In a small humanoid robot, each arm hangs on one servo inside the torso. This bracket holds that servo and is also the torso's side wall. Measure from the shoulder axis and the servo's drive face.

Requirements:
- Servo screws, 2 mm: two at 20.5 mm below the axis, 7 mm either side, and one at 27.5 mm below. The servo goes in from inside with its 20 mm disc already fitted.
- Front and back plates: inner faces 39.5 mm apart, centred on the axis. M2 screws come through them 1.5 and 21.5 mm below the axis, 4.5 mm inboard of the drive face.
- Top deck: underside 22.5 mm above the axis; M2 screws 13.5 mm either side of centre, also 4.5 mm inboard.
- No hand or spanner reaches inside once the torso is closed.
- Stall torque of 1.67 N m, about the shaft or tilting it: up and down while the arm hangs, fore and aft when it is raised forward.
- 2,000 a year.

The tilting load sets the thickness. At the upper screw row the flat web is 33.5 mm wide, less two 2.4 mm holes. At 1.5 mm thick its section modulus is 28.7 × 1.5² / 6 = 10.8 mm³, so a stall gives 155 MPa with the flanges ignored. Aluminium 5052-H32 yields near 190. A 1 mm web would pass 300, so I use 1.5. Tilted fore and aft, the servo hands half the torque to each side flange. Upright through an upper screw hole, the web below the opening measures 20.5 mm net, so its section modulus is 7.7 mm³ and the stress 835 / 7.7 = 109 MPa.

Laser cutting and three bends give the shape: two flanges that lie inside the torso plates and one under the deck, each 10 mm deep. Since nobody can hold a nut in there, the flanges have six 3.65 mm holes for pressed-in M2 nuts. Their edges lie only 1.2 mm from where the bend begins, and bending would pull them oval, so they are laser-cut at 3 mm and reamed to 3.65 after bending.

The opening round the shaft is 24 mm wide and runs to a point below. It clears the 20 mm disc by 1 mm at the closest, so the servo goes in complete. Above the side flanges the web widens to 38.9 mm, leaving 0.3 mm to each plate.

The model, in FreeCAD:

```python
"""Side bracket. Holds a shoulder servo by its drive face, and joins both torso plates and the deck. In the web's sketch y is up from the shoulder axis; in the solid that is -x, z points out of the torso, and the servo's drive face lies at z = 19."""

import FreeCAD as App
import Part
from FreeCAD import Vector

SHEET = 1.0
SIDE_SHEET = 1.5  # bears a stalled servo or a knock
SIDE_BEND = 2 * SIDE_SHEET
RELIEF = 1.2
SCREW_HOLE = 2.4
CLINCH_HOLE = 3.65  # for an M2 self-clinching nut
DRIVE_FACE, REAR_FACE = 19, -20.5
CASE_HALF = (DRIVE_FACE - REAR_FACE) / 2
MOUNT_X, MOUNT_PITCH = 20.5, 7
DRIVE_MOUNTS = [(MOUNT_X, MOUNT_PITCH), (MOUNT_X, -MOUNT_PITCH), (MOUNT_X + MOUNT_PITCH, 0)]
SHOULDER_Z = 73.5
TORSO_HALF_W = 55.5
SIDE_BOTTOM = 42
SIDE_FLANGE, SIDE_FLANGE_TOP = 10, 85
SIDE_SCREW_X, SIDE_SCREW_Z = 49.5, (52, 72)
SHOULDER_OPENING = [(-12, 8), (-8, 12), (4, 12), (15, 0)]
EPAULET_TOP = 97
EPAULET_SCREW_Y = 13.5
GAP = 0.3  # from the web's wide upper part to each torso plate

WEB_TOP = DRIVE_FACE + SIDE_SHEET
BEND_Z = WEB_TOP - SIDE_BEND  # the bends' axes, where the flanges begin


def fold(x, y, turn, width):
    """A bend at the edge of the web and its flange, toward -z. The turn about z is from +x to the way out of the web."""
    edge = Part.makePolygon([
        Vector(0, -width / 2, DRIVE_FACE),
        Vector(0, width / 2, DRIVE_FACE),
        Vector(0, width / 2, WEB_TOP),
        Vector(0, -width / 2, WEB_TOP),
        Vector(0, -width / 2, DRIVE_FACE),
    ])
    bend = Part.Face(edge).revolve(Vector(0, 0, BEND_Z), Vector(0, 1, 0), 90)
    flange = Part.makeBox(SIDE_SHEET, width, SIDE_FLANGE - SIDE_BEND,
                          Vector(SIDE_BEND - SIDE_SHEET, -width / 2, WEB_TOP - SIDE_FLANGE))
    part = bend.fuse(flange)
    part.Placement = App.Placement(Vector(x, y, 0), App.Rotation(Vector(0, 0, 1), turn))
    return part


def both_sides(points):
    """Corners on one side of the x axis, followed by their mirror images."""
    return points + [(x, -y) for x, y in reversed(points) if y]


def plate(points):
    """A polygon as thick as the web, and at its height."""
    corners = [Vector(x, y, DRIVE_FACE) for x, y in points + points[:1]]
    return Part.Face(Part.makePolygon(corners)).extrude(Vector(0, 0, SIDE_SHEET))


flat, full = CASE_HALF - SIDE_BEND, CASE_HALF - GAP
top, step, bottom = (z - SHOULDER_Z for z in (EPAULET_TOP - SHEET - SIDE_BEND, SIDE_FLANGE_TOP, SIDE_BOTTOM))
screw = TORSO_HALF_W - SIDE_BEND - SIDE_SCREW_X

# Web
web = plate(both_sides([(-bottom, flat), (-step - SIDE_SHEET, flat), (-step - SIDE_SHEET, full), (-top, full)]))
cuts = [plate(both_sides(SHOULDER_OPENING))]
for x, y in DRIVE_MOUNTS:
    cuts.append(Part.makeCylinder(SCREW_HOLE / 2, SIDE_SHEET + 2, Vector(x, y, DRIVE_FACE - 1)))

# Round-ended reliefs beside the side bends
relief_end = CASE_HALF - SIDE_BEND - RELIEF
for side in (1, -1):
    a = Vector(-step - SIDE_SHEET, side * (relief_end + SIDE_SHEET / 2), DRIVE_FACE)
    b = Vector(-step, a.y, DRIVE_FACE)
    arc = Part.Arc(a, Vector(-step - SIDE_SHEET / 2, side * relief_end, DRIVE_FACE), b).toShape()
    sides = Part.makePolygon([
        b,
        Vector(b.x, side * CASE_HALF, DRIVE_FACE),
        Vector(a.x, side * CASE_HALF, DRIVE_FACE),
        a,
    ])
    cuts.append(Part.Face(Part.Wire([arc] + sides.Edges)).extrude(Vector(0, 0, SIDE_SHEET)))
for c in cuts:
    web = web.cut(c)

# Flanges to the torso plates and the deck
bracket = web.multiFuse([
    fold(-(step + bottom) / 2, flat, 90, step - bottom),
    fold(-(step + bottom) / 2, -flat, -90, step - bottom),
    fold(-top, 0, 180, 2 * full),
]).removeSplitter()

# Clinch holes
for z in SIDE_SCREW_Z:
    bracket = bracket.cut(Part.makeCylinder(
        CLINCH_HOLE / 2, 2 * CASE_HALF + 2,
        Vector(SHOULDER_Z - z, -CASE_HALF - 1, BEND_Z - screw), Vector(0, 1, 0)))
for side in (1, -1):
    bracket = bracket.cut(Part.makeCylinder(
        CLINCH_HOLE / 2, SIDE_SHEET + 2,
        Vector(-top - SIDE_BEND - 1, side * EPAULET_SCREW_Y, BEND_Z - screw), Vector(1, 0, 0)))

result = bracket
Part.show(result)
```
